- Closes the rear of an axial piston pump and leads oil in and out. Datum: joint face and shaft axis.
- Room behind the joint: 124 mm, including any elbow that points rearward. Hoses may leave at the sides.
- Housing: four M14 screws on 100 x 110 mm; a duct at x 36, y -61.5 mm takes outlet pressure; two 6 mm dowels at x -36, y -62 and x 62, y 38 mm. From the shaft axis, x points to the pressure side and z into the housing.
- A valve plate, 102 mm across, lies on the joint face; its ports are 8 mm wide on a 37 mm radius, suction opposite pressure. A 4 mm pin at x 0, y 47 mm keeps it from turning.
- Steel bearing cup, 52 mm, its back 10.5 mm behind the joint.
- Lines to SAE J518 code 61: suction 2 1/2 inch (flange head 84.1 mm), pressure 1 inch.
- A gauge must reach the outlet pressure.
- 135 l/min from an open tank, without boost; outlet 250 bar. Thrust 35.4 kN, 21 mm toward the pressure side.
- Mineral oil, -25 to 90 °C; mud outside.
- 3,000 a year, without permanent dies.

Room decides where the suction line goes. A port facing rearward needs about 40 mm of cover and a 95 mm elbow, 135 mm in all, and there are 124. Suction therefore leaves at one side and pressure at the other.

The suction port's centre is 39 mm behind the joint, but its flange head has a radius of 42 mm. A crown carries the face about 5 mm past the joint, so the head seats fully.

Both ducts change from a round mouth to an oval and pass round the bearing. Drills can't make that, so sand cores do. The window milled into the suction duct is 567 mm², which 135 l/min passes at 2,250,000 / 567 = 4 m/s; suction from an open tank is to be tested.

Ductile iron carries the 250 bar duct and keeps its grip on the bearing cup when hot. The joint is ground where the valve plate lies, as no gasket seals there; an O-ring groove round it seals the case. A threaded gauge port opens into the pressure duct.

CAD program (CadQuery, mm):

```python
"""End cover."""

import math
import cadquery as cq

STOCK = 2.5
GRIP = 0.02
LEAD_IN = 0.4
EDGE_BREAK, EDGE_R = 0.5, 1.5  # on the castings' outer edges: where they are cut, and where they are left as cast
DRAFT = math.tan(math.radians(1))
FOOT_X, FOOT_Y = 70, 71
FOOT = [(44, FOOT_Y), (58, 69), (67, 59), (FOOT_X, 44)]  # one corner of the outline, round a cover screw
SPOT_D = 35
COVER_SCREWS = [(x, y) for x in (-50, 50) for y in (-55, 55)]
DOWELS = [(-36, -62), (62, 38)]
UNF_7_8 = (22.23, 1.814, 23.95, 2.5, 15, 20.5)  # SAE J1926 -10, for the gauge; tapped through into the pressure duct
WAY_D, LONG_WAY_D, EXPANDER_D, EXPANDER_L = 4, 5, 7, 7.5
FEED_X, FEED_Y, FEED_Z = 36, -61.5, -13
FACE_SEAL = (8.2, 1.15)
COVER_T, BLOCK_Z, BLOCK_HALF = 20, -52, 34.5
SUCTION_X, SUCTION_Z, SUCTION_D, SUCTION_BACK = -92, -39, 63, -74
SUCTION_BOLTS = (88.9, 50.8)  # SAE J518 code 61, 2 1/2 inch, M12
CROWN_X, CROWN_HALF, CROWN_H = -82, 20, 5  # carries the suction face past the joint, for the 84.1 head of the flange
PRESSURE_Z, PRESSURE_D = -29, 25
PRESSURE_BOLTS = (52.4, 26.2)  # SAE J518 code 61, 1 inch, M10
GAUGE_X = 50
CASE_RING, RING_GROOVE = (124, 2.5), (3.3, 1.95)
REAR_SEAT, KIDNEY_DEPTH = 10.5, 14
WINDOWS, WINDOW_DEPTH = [(180, 50), (0, 38)], 22  # middle and half angle where the kidneys open into their ducts
PITCH_R = 37
PLATE_R = 51
KIDNEY_W = 8
KIDNEY_HALF = 67
TIMING_Y = 47
PIN_D = 4
REAR_BEARING_D = 52
REAR_RELIEF = (45, 2.5)
OIL_NOTCH, OIL_GROOVE = 10, (4, 3)  # they let the case's oil in behind the bearing cup
REAR_SEAT_D = REAR_BEARING_D - 0.03
FLIP = cq.Location((0, 0, 0), (1, 0, 0), 180)


def pos(x=0, y=0, z=0):
    return cq.Location((x, y, z))


def polar(r, angle):
    return r * math.cos(math.radians(angle)), r * math.sin(math.radians(angle))


def turned(profile):
    """A closed profile of (r, z) about z."""
    return cq.Workplane("XZ").polyline(profile).close().revolve(360, (0, 0, 0), (0, 1, 0)).val()


def cut(body, places, steps, point=False, clear=0, lead=0):
    """Stepped holes of (diameter, depth), down from each place; clear carries the mouth outward, and lead chamfers it."""
    profile, z = [(0, clear), *[(steps[0][0] / 2 + lead, 0)] * bool(lead)], clear - lead
    for d, depth in steps:
        profile += [(d / 2, z), (d / 2, -depth)]
        z = -depth
    tool = turned(profile + [(0, z - point * d / 2 * math.tan(math.radians(20)))])
    for place in places:
        body = body.cut(cq.Workplane(obj=tool.moved(place)))
    return body


def tapped(d, pitch, depth):
    return [(d, depth), (round(d - pitch, 1), round(depth + 1.6 * pitch, 1))]


def cut_port(body, place, size, depth):
    """A port with its sealing cone."""
    d, pitch, mouth, seat, lean, thread = size
    r = mouth / 2 - seat * math.tan(math.radians(lean))
    body = cut(body, [place], [(d, thread), (round(d - pitch, 1), depth)], point=True)
    cone = turned([(0, 0), (mouth / 2, 0), (r, -seat), (0, -seat - r)])
    return body.cut(cq.Workplane(obj=cone.moved(place)))


def outline(corners):
    """A sketch from (x, y, radius) corners."""
    sketch = cq.Sketch().face(cq.Wire.makePolygon([cq.Vector(x, y) for x, y, _ in corners], close=True))
    for x, y, r in corners:
        if r:
            sketch = sketch.vertices(cq.selectors.NearestToPointSelector((x, y, 0))).fillet(r).reset()
    return sketch


def both_sides(half):
    return half + [(-c[0], *c[1:]) for c in reversed(half) if c[0]]


def way(depth):
    """A pilot drilling, 14 diameters deep at most, whose mouth takes an expander plug."""
    return [(EXPANDER_D, EXPANDER_L), (max(LONG_WAY_D, math.ceil(depth / 14)), depth)]


def flange_holes(bolts):
    return [(x * bolts[0] / 2, y * bolts[1] / 2) for x, y in ((1, 1), (-1, -1), (-1, 1), (1, -1))]


def duct_section(x, half, bottom, keel):
    """It blends into the flange."""
    blend = -COVER_T - 1.6
    section = outline(both_sides([(0, bottom - keel, 0), (half, bottom, 5), (half, blend, 5), (half + 5.5, blend, 0), (half + 5.5, -5, 0)]))
    return section.moved(pos(z=x))


SUCTION = cq.Location((SUCTION_X, 0, SUCTION_Z), (0, 1, 0), -90) * cq.Location((0, 0, 0), (0, 0, 1), 90)
PRESSURE = cq.Location((FOOT_X, 0, PRESSURE_Z), (0, 1, 0), 90) * cq.Location((0, 0, 0), (0, 0, 1), 90)
GAUGE = pos(GAUGE_X, 0, BLOCK_Z - 1.5) * FLIP
FEED = cq.Location((FEED_X, -FOOT_Y + 1.5, FEED_Z), (1, 0, 0), 90)
SCREW_HOLE, SCREW_SEAT, FEED_SPOT, GAUGE_DEPTH = 15.5, 24, 14, 24
OPEN_SEATS = [pos(x, y, -COVER_T) * FLIP for x, y in COVER_SCREWS if x > 0]  # the suction pad shields the other two
SEAT_WALL, FEED_WALL = 1.5, 1  # of the spot faces, below their broken rims
REAR_NOTCH_Y, OIL_GROOVE_END = 1 - REAR_BEARING_D / 2, -PLATE_R - 4


def cover_casting():
    """Solid, with its stock; parted at y = 0."""
    front, back, top, under = SUCTION_X - STOCK - 1, FOOT_X + STOCK + 1, STOCK + 1, -COVER_T - 3

    def flange_section(y):
        d = y * DRAFT
        pad = SUCTION_BACK + 1 - d
        return outline([
            (front + d, top - d, 0), (front + d, -100 + d, 0), (pad, -100 + d, 0),
            (pad, under + d, 3 + d), (back - d, under + d, 0), (back - d, top - d, 0),
        ]).moved(pos(z=y))

    def crown_section(y):
        d = y * DRAFT
        x0, x1, z0, z1 = front + d, CROWN_X + STOCK - d, d, CROWN_H + 0.5 - d
        return outline([(x0, z0, 0), (x1, z0, 0), (x1, z1, 0), (x0, z1, 0)]).moved(pos(z=y))

    # flange and suction pad
    casting = (
        cq.Workplane("XZ")
        .placeSketch(flange_section(0), flange_section(FOOT_Y + 1))
        .loft(ruled=True)
        .mirror("XZ", union=True)
    )
    # crown
    casting = casting.union(
        cq.Workplane("XZ")
        .placeSketch(crown_section(0), crown_section(CROWN_HALF + STOCK))
        .loft()
        .mirror("XZ", union=True)
    )
    casting = casting.intersect(
        cq.Workplane("YZ", origin=(front - 1, 0, 0))
        .placeSketch(outline(both_sides([(0, -97, 40), (80, -77, 0), (80, 10, 0)])))
        .extrude(2 * (1 - front))
    )
    side = [(front - 2, 58.5, 0), (-56, FOOT_Y - 1, 20), *[(x, y, 12) for x, y in FOOT], (back + 1, BLOCK_HALF, 0)]
    casting = casting.intersect(
        cq.Workplane("XY", origin=(0, 0, -110))
        .placeSketch(outline([(x, -y, r) for x, y, r in side] + side[::-1]))
        .extrude(220)
    )
    casting = (
        casting.edges()
        .filter(lambda e: e.geomType() == "LINE" and e.Center().z < -70 and abs(e.Center().y) > 50)
        .fillet(6)
    )
    casting = (
        casting.edges()
        .filter(lambda e: e.BoundingBox().xmin > SUCTION_BACK - 1 and e.BoundingBox().zmax < -COVER_T)
        .filter(lambda e: abs(e.Center().y) > FOOT[-1][1] - 5 or e.Center().z < BLOCK_Z)
        .fillet(EDGE_R)
    )
    ducts = [(SUCTION_BACK - 2, 58, -80, 15), (-62, 43, -85, 4), (-19, 38, BLOCK_Z - 1, 1.4), (-6, BLOCK_HALF, BLOCK_Z + 0.5, 1.2), (back, BLOCK_HALF, BLOCK_Z + 0.5, 1.2)]
    casting = casting.union(cq.Workplane("YZ").placeSketch(*[duct_section(*row) for row in ducts]).loft(ruled=True))
    boss = turned([(0, -6), (SPOT_D / 2 + 1.5, -6), (SPOT_D / 2, 1.8), (0, 2.2)])
    return casting.union(cq.Workplane(obj=boss.moved(GAUGE)))


def cover_core(mouth, d, length, width, height, rise):
    """A port, which widens under its kidney and keeps clear of the rear bearing."""
    core = (
        cq.Workplane(cq.Plane(mouth))
        .workplane(offset=5).ellipse(d / 2, d / 2)
        .workplane(offset=-15).ellipse(d / 2, d / 2)
        .workplane(offset=10 - length).center(0, rise).ellipse(width / 2, height / 2)
        .loft(ruled=True)
    )
    bearing = cq.Workplane("XY", origin=(0, 0, -REAR_SEAT - REAR_RELIEF[1] - 8)).circle(REAR_BEARING_D / 2 + 6.5).extrude(30)
    return core.cut(bearing)


COVER_CORES = [(SUCTION, SUCTION_D, 75, 64, 38, -14), (PRESSURE, PRESSURE_D, 46, 50, 34, 5)]


def kidney(middle, half, depth):
    """An arc slot with round ends, down from the joint."""
    start, end, w = middle - half, middle + half, KIDNEY_W / 2

    def tip(angle, way_on):
        (x, y), (dx, dy) = polar(PITCH_R, angle), polar(w, angle + way_on)
        return x + dx, y + dy

    return (
        cq.Workplane("XY")
        .moveTo(*polar(PITCH_R + w, start))
        .threePointArc(polar(PITCH_R + w, middle), polar(PITCH_R + w, end))
        .threePointArc(tip(end, 90), polar(PITCH_R - w, end))
        .threePointArc(polar(PITCH_R - w, middle), polar(PITCH_R - w, start))
        .threePointArc(tip(start, -90), polar(PITCH_R + w, start))
        .close()
        .extrude(-depth)
    )


GROOVE_R = sum(CASE_RING) / 2
COVER_HOLES = {
    "dowels": ([pos(x, y) for x, y in DOWELS], [(6 - GRIP, 11)]),
    "timing pin": ([pos(0, TIMING_Y)], [(PIN_D, 7.5)]),
    "feed": ([pos(FEED_X, FEED_Y)], [FACE_SEAL, (WAY_D, 1 - FEED_Z)]),
    "cross feed": ([FEED], way(56)),
    "suction": ([SUCTION * pos(*at) for at in flange_holes(SUCTION_BOLTS)], tapped(12, 1.75, 18)),
    "pressure": ([PRESSURE * pos(*at) for at in flange_holes(PRESSURE_BOLTS)], tapped(10, 1.5, 15)),
}


def cover_rims(cover):
    """The edges of each cut face that a hand meets."""
    joint = cover.faces("|Z").faces(">Z").val().outerWire().Edges()
    suction = cover.faces("<X").val().outerWire().Edges()
    pressure = cover.faces(">X").val().outerWire().Edges()
    return (
        [e for e in joint if abs(e.Center().y) > FOOT[-1][1]]
        + suction
        + [e for e in pressure if abs(e.Center().y) < BLOCK_HALF + EDGE_BREAK / 2]
    )


def make_end_cover():
    cover = cover_casting()
    for core in COVER_CORES:
        cover = cover.cut(cover_core(*core))

    # joint face
    crown = cq.Workplane("XY").box(30, 2 * CROWN_HALF, 10, centered=(False, True, False)).translate((CROWN_X - 30, 0, 0))
    cover = cover.cut(cq.Workplane("XY").box(250, 200, 10, centered=(True, True, False)).cut(crown))
    # suction and pressure faces
    cover = cover.intersect(
        cq.Workplane("XY")
        .box(FOOT_X - SUCTION_X, 200, 120, centered=(False, True, False))
        .translate((SUCTION_X, 0, -110))
    )
    cover = cover.newObject(cover_rims(cover)).chamfer(EDGE_BREAK)

    for side in (0, 180):
        cover = cover.cut(kidney(side, KIDNEY_HALF, KIDNEY_DEPTH))
    for window in WINDOWS:
        cover = cover.cut(kidney(*window, WINDOW_DEPTH))
    cover = cover.cut(
        cq.Workplane("XY")
        .center(0, (REAR_NOTCH_Y + OIL_GROOVE_END) / 2)
        .slot2D(REAR_NOTCH_Y - OIL_GROOVE_END + OIL_GROOVE[0], OIL_GROOVE[0], 90)
        .extrude(-OIL_GROOVE[1])
    )
    cover = cover.cut(
        cq.Workplane("XY")
        .circle(GROOVE_R + RING_GROOVE[0] / 2)
        .circle(GROOVE_R - RING_GROOVE[0] / 2)
        .extrude(-RING_GROOVE[1])
    )
    cover = cut(cover, [pos()], [(REAR_SEAT_D, REAR_SEAT), (REAR_RELIEF[0], REAR_SEAT + REAR_RELIEF[1])], lead=LEAD_IN)
    cover = cut(cover, [pos(0, REAR_NOTCH_Y)], [(OIL_NOTCH, REAR_SEAT + REAR_RELIEF[1])])
    cover = cut(cover, [pos(x, y, -COVER_T) * FLIP for x, y in COVER_SCREWS], [(SCREW_SEAT, 0), (SCREW_HOLE, COVER_T)], clear=70)
    cover = cut(cover, [GAUGE], [(SPOT_D + 3, 0)], clear=5)
    cover = (
        cover.faces(cq.selectors.NearestToPointSelector((GAUGE_X, 0, BLOCK_Z - 1.5)))
        .edges()
        .chamfer(EDGE_BREAK)
    )
    cover = cut_port(cover, GAUGE, UNF_7_8, GAUGE_DEPTH)
    for places, d, wall in ((OPEN_SEATS, SCREW_SEAT, SEAT_WALL), ([FEED], FEED_SPOT, FEED_WALL)):
        cover = cut(cover, [place * pos(0, 0, wall + 1) for place in places], [(d, wall + 1)], lead=1)
    for places, steps in COVER_HOLES.values():
        cover = cut(cover, places, steps, point=True)
    return cover


result = make_end_cover()
```
